A bronze wheel in a servo passes 19 mN m at stall to this pinion, which turns with it at 2,600 rpm on a fixed, greased post of 1 mm. Measured from the aluminium face that the pinion runs on, the wheel's roof lies between 0.1 and 0.6 mm. The hole in it has nine tight tooth seats for module 0.2, reaching 1.98 mm across.

The pinion drives a 32-tooth wheel, module 0.2, shift −0.4, pressure angle 25 degrees, on an axis 4.07 mm away, at 3.56:1. That wheel lies between 0.9 and 1.7 mm, and the cover's face is at 1.85. Pressing the pinion into its wheel is expected to close the bore by about 0.005 mm. Hobs start at module 0.3. The yearly need is 10,000.

Nine teeth at module 0.2 leave only 0.19 mm between root and bore, and they carry 19 mN m / 0.9 mm = 21 N at stall. I choose 16MnCr5 with a thin hardened case. The teeth are too fine for the hobs, so the part is metal injection moulded, then reamed, hardened and ground.

The pinion is 1.75 mm long, which leaves 0.1 mm of end play under the cover. Its lower 0.6 mm is ground down to 2.0 mm, teeth included, and pressed into the wheel's seats. The torque passes through tooth flanks, and the full teeth above form a shoulder on the roof. A 0.1 mm lead-in starts the press.

The bore is made 1.015 mm. After pressing it should close to about 1.01 mm, the running fit wanted on the post.

The part in OpenSCAD (millimetres):

```openscad
// Second pinion.

$fn = 96;

PRESSURE_ANGLE = 25;  // gives the 9-tooth pinions thick roots without undercut
TOOTH_MODULE = 0.2;
TOOTH_COUNT = 9;
TOOTH_SHIFT = 0.25;
TIP_D = 2.28;
THINNING = 0.01;
LEAD_IN = 0.1;
THIN_PINION_BORE = 1.015;  // closes to about 1.01 as the pinion is pressed into its wheel
SECOND_STUB_D = 2;
SECOND_STUB_L = 0.6;
SECOND_PINION_L = 1.75;

ARC_STEPS = 10;
eps = 0.01;

pitch_r = TOOTH_MODULE * TOOTH_COUNT / 2;
step = 360 / TOOTH_COUNT;
base_r = pitch_r * cos(PRESSURE_ANGLE);
root_r = pitch_r - TOOTH_MODULE * (1.25 - TOOTH_SHIFT);
tip_r = TIP_D / 2;
thickness = TOOTH_MODULE * (PI / 2 + 2 * TOOTH_SHIFT * tan(PRESSURE_ANGLE)) - THINNING;
stub_r = SECOND_STUB_D / 2;

function polar(radius, angle) = radius * [cos(angle), sin(angle)];

// Involute function, in degrees.
function inv(angle) = tan(angle) * 180 / PI - angle;

function half_angle(radius) =
    thickness / (2 * pitch_r) * 180 / PI + inv(PRESSURE_ANGLE) - inv(acos(min(base_r / radius, 1)));

// Points of the arc from a through b to c, without c itself.
function arc(a, b, c) =
    let (
        u = b - a,
        v = c - b,
        chord = c - a,
        half_sweep = atan2(u[0] * v[1] - u[1] * v[0], u * v),
        centre = (a + c) / 2 + [-chord[1], chord[0]] / (2 * tan(half_sweep)),
        arm = a - centre
    )
    [for (i = [0 : ARC_STEPS - 1])
        let (t = 2 * half_sweep * i / ARC_STEPS)
        centre + [arm[0] * cos(t) - arm[1] * sin(t), arm[0] * sin(t) + arm[1] * cos(t)]];

// The outline of involute teeth with round roots, one tooth on +x.
module toothed() {
    round_from = root_r * (1 + (step / 2 - half_angle(root_r)) * PI / 180);
    foot_r = max(base_r, round_from);
    middle_r = (foot_r + tip_r) / 2;
    foot = half_angle(foot_r);
    waist = half_angle(middle_r);
    land = half_angle(tip_r);

    polygon([
        for (k = [0 : TOOTH_COUNT - 1])
            let (middle = k * step)
            each concat(
                [polar(round_from, middle - foot)],
                arc(polar(foot_r, middle - foot), polar(middle_r, middle - waist), polar(tip_r, middle - land)),
                arc(polar(tip_r, middle - land), polar(tip_r, middle), polar(tip_r, middle + land)),
                arc(polar(tip_r, middle + land), polar(middle_r, middle + waist), polar(foot_r, middle + foot)),
                [polar(foot_r, middle + foot)],
                arc(polar(round_from, middle + foot), polar(root_r, middle + step / 2), polar(round_from, middle + step - foot))
            )
    ]);
}

difference() {
    linear_extrude(SECOND_PINION_L)
        toothed();

    // Teeth turned down to the stub, with its lead-in
    rotate_extrude()
        polygon([
            [stub_r - LEAD_IN - eps, -eps],
            [TIP_D, -eps],
            [TIP_D, SECOND_STUB_L],
            [stub_r, SECOND_STUB_L],
            [stub_r, LEAD_IN]
        ]);

    translate([0, 0, -eps])
        cylinder(d = THIN_PINION_BORE, h = SECOND_PINION_L + 2 * eps);
}
```
